Two of these brace the bottom of a wall-hung bathroom cabinet, whose sides stand 570 mm apart, so 20,000 are needed a year. One lies flat at the front, flush with the sides' front and lower edges, with a drawer front closing just above it. The other stands upright near the wall, where pipes pass over it.

In both places each side offers two connector bolts 32 mm apart, on the rail's mid-thickness, 7.5 mm from its outer face. At the front the first bolt is 24 mm behind the front edge. Each bolt takes a cam 15 mm across and 12 mm deep, centred 34 mm from the side. The rails keep the frame from racking, and the front one gets dripped on.

One part for both places saves a set-up and a chance of mixing them up in the kit. That asks for a symmetrical bore pattern: with the first bolt 24 mm from one edge and the second at 56, a width of 80 mm puts them 24 mm from either edge, so the rail fits either way round.

It is 15 mm moisture-resistant MDF, 570 mm long, sealed and lacquered. All four cam bores are in one face, 12 mm deep, so the other face stays clean. That face is turned up at the front, with the cams reached from below. Two bolts at each end stop the rail from turning and let it brace the frame. The long edges are rounded to 1 mm, because lacquer thins on a sharp edge and drips would get into the fibre there.

The model, in CadQuery:

```python
"""Lower rail, drawn with its bored face up, on z = 0, and a long edge on y = 0; at the front of the cabinet the bored face is turned down."""

import cadquery as cq

LEFT, RIGHT = -1, 1
HANDS = (LEFT, RIGHT)
WIDTH = 600
BOARD = 15
INSIDE = WIDTH - 2 * BOARD
ARRIS = 1  # edges that get splashed are rounded, so that the lacquer covers them
LOWER_RAIL, LOWER_RAIL_CAMS = 80, (24, 56)
CAM_BORE, CAM_DEPTH, CAM_SETBACK = 15.2, 12, 34  # sealer and lacquer bring it to the standard 15, and the bolt's bore to 8
BOLT_BORE = 8.2


def cam_bores(body, length, heights, ends=HANDS):
    """A cam bore in the face, and a bolt bore that meets it from the end."""
    points = [(end * (length / 2 - CAM_SETBACK), y) for end in ends for y in heights]
    body = body.cut(cq.Workplane("XY").pushPoints(points).circle(CAM_BORE / 2).extrude(-CAM_DEPTH))
    for end in ends:
        bolts = (
            cq.Workplane("YZ", origin=(end * length / 2, 0, -BOARD / 2))
            .pushPoints([(y, 0) for y in heights])
            .circle(BOLT_BORE / 2)
            .extrude(-end * CAM_SETBACK)
        )
        body = body.cut(bolts)
    return body


rail = (
    cq.Workplane("XY", origin=(0, 0, -BOARD))
    .box(INSIDE, LOWER_RAIL, BOARD, centered=(True, False, False))
    .edges("|X")
    .fillet(ARRIS)
)
rail = cam_bores(rail, INSIDE, LOWER_RAIL_CAMS)

result = rail
```
